- Joins a motor's four lead cores to its four winding ends: 2 A a phase, 24 V. Datum: shaft axis, with x toward the lead exit; sizes in mm.
- Rests on an insulator with 1.2 mm posts at radius 18.9, at ±22.5°, ±67.5° and ±112.5° from x.
- Bared cores, 0.95 thick, come down at (16.3, ±5.6) and (14.3, ±6.2).
- Winding ends, 0.4 thick, stand upright at (16.3, ±8.8) and (-5.3, ±17.7) and are swung in from outside. Phase A is on the +y side.
- Room in the end cap: an octagon 38.6 across flats, round a hub of 27 diameter. Screw bosses of 8.2 diameter at (±15.5, ±15.5) end level with the board's top.
- No load from the cable. Warm, indoors.
- 50,000 a year.

Eight wires meet in a narrow ring between the hub and the cap's wall, so the board is a curved strip of 0.8 mm FR4, drilled, plated, etched and routed.

Its bore of 28 mm clears the hub by 0.5 mm, and its octagon of 37.8 mm leaves 0.4 mm to the wall. Reliefs of 9.2 mm clear the screw bosses by 0.5 mm and still leave 3.3 mm of board inside them for a track. The strip ends 122° to each side of the lead exit, just past the last posts, since nothing is joined beyond.

The cores go through 1.1 mm holes. The winding ends get 1 mm notches that are open to the edge, so a wire can be swung in sideways and need not be threaded. Six 1.3 mm holes drop over the posts. Phase A keeps to one half and phase B to the other, so their tracks needn't cross.

CAD program (CadQuery, mm):

```python
"""Joint board, drawn without its copper tracks and pads."""

import math
import cadquery as cq

HOLE_PITCH = 31  # NEMA 17: four M3 on a 31 square
POLES = 8
POLE_ANGLE = 360 / POLES
POST_R = 18.9
BOARD_T = 0.8
BOARD_AF = 37.8
BOARD_BORE_D = 28
BOARD_RELIEF_D = 9.2  # round the rear cap's screw bosses
BOARD_ANGLE = 122  # to each side of the lead exit
BOARD_R = 0.8
BOARD_HOLE_D = 1.3
LEAD_ORDER = (1.5, 0.5, -1.5, -0.5)  # places in the row of pins 1 to 4: A+, A-, B+, B-
LEAD_HOLE_D = 1.1
WIRE_NOTCH = (17.7, 5.3)  # open to the board's edge: out along a pole, and aside
WIRE_NOTCH_W = 1
COIL_ENDS = ((45, -1), (90, 1), (-45, 1), (-90, -1))  # pole and side of the notch and pad of A+, A-, B+, B-
GROMMET_X = 19.2
WELL_DEPTH = 1.5
CORE_PITCH = 1.5
LEAD_BEND_R = 4.4  # of the outer cores
LEAD_BEND_ANGLE = 62
LEAD_STAGGER = 1.5  # the inner cores run on so far
LEAD_BARE = 1.1  # from the insulation to the hole
SCREW_PLACES = [(x * HOLE_PITCH / 2, y * HOLE_PITCH / 2) for x in (1, -1) for y in (1, -1)]
SLOT_ANGLES = [POLE_ANGLE * (k + 0.5) for k in range(-POLES // 2, POLES // 2)]
BOARD_SLOTS = [a for a in SLOT_ANGLES if abs(a) < BOARD_ANGLE]


def polar(r, angle):
    return r * math.cos(math.radians(angle)), r * math.sin(math.radians(angle))


BOARD_POSTS = [polar(POST_R, a) for a in BOARD_SLOTS]


def beside_pole(pole, side, out, aside):
    """A point that lies so far out along a pole, and so far to one side of it."""
    (x, y), (dx, dy) = polar(out, pole), polar(aside, pole + 90 * side)
    return x + dx, y + dy


def lead_point(pin, angle=LEAD_BEND_ANGLE, beyond=0):
    """A point on a core's bend inside the motor, or beyond it along its tangent."""
    place = LEAD_ORDER[pin]
    centre = max(LEAD_ORDER) * CORE_PITCH + LEAD_BEND_R
    (across, back), (on_across, on_back) = polar(centre - abs(place) * CORE_PITCH, angle), polar(beyond, 90 - angle)
    return GROMMET_X + WELL_DEPTH - back - on_back, math.copysign(centre - across + on_across, place)


LEAD_RUNS = [LEAD_STAGGER * (abs(place) < 1) for place in LEAD_ORDER]
LEAD_HOLES = [lead_point(pin, beyond=run + LEAD_BARE) for pin, run in enumerate(LEAD_RUNS)]


def board_outline():
    """The points of an octagon's part within BOARD_ANGLE, from the bore round to the bore."""
    corner_r = BOARD_AF / 2 / math.cos(math.radians(POLE_ANGLE / 2))
    last_pole = POLE_ANGLE * round(BOARD_ANGLE / POLE_ANGLE)
    end_r = BOARD_AF / 2 / math.cos(math.radians(last_pole - BOARD_ANGLE))
    return [
        polar(BOARD_BORE_D / 2, -BOARD_ANGLE),
        polar(end_r, -BOARD_ANGLE),
        *[polar(corner_r, a) for a in BOARD_SLOTS],
        polar(end_r, BOARD_ANGLE),
        polar(BOARD_BORE_D / 2, BOARD_ANGLE),
    ]


outline = board_outline()
board = (
    cq.Workplane("XY")
    .polyline(outline)
    .threePointArc((BOARD_BORE_D / 2, 0), outline[0])
    .close()
    .extrude(BOARD_T)
    .pushPoints(SCREW_PLACES)
    .circle(BOARD_RELIEF_D / 2)
    .cutBlind(BOARD_T)
    .edges("|Z")
    .fillet(BOARD_R)
)

for pole, side in COIL_ENDS:
    board = (
        board.pushPoints([beside_pole(pole, side, BOARD_AF / 2, WIRE_NOTCH[1])])
        .slot2D(BOARD_AF - 2 * WIRE_NOTCH[0] + WIRE_NOTCH_W, WIRE_NOTCH_W, pole)
        .cutBlind(BOARD_T)
    )

board = (
    board.pushPoints(BOARD_POSTS)
    .circle(BOARD_HOLE_D / 2)
    .cutBlind(BOARD_T)
    .pushPoints(LEAD_HOLES)
    .circle(LEAD_HOLE_D / 2)
    .cutBlind(BOARD_T)
)

result = board
```
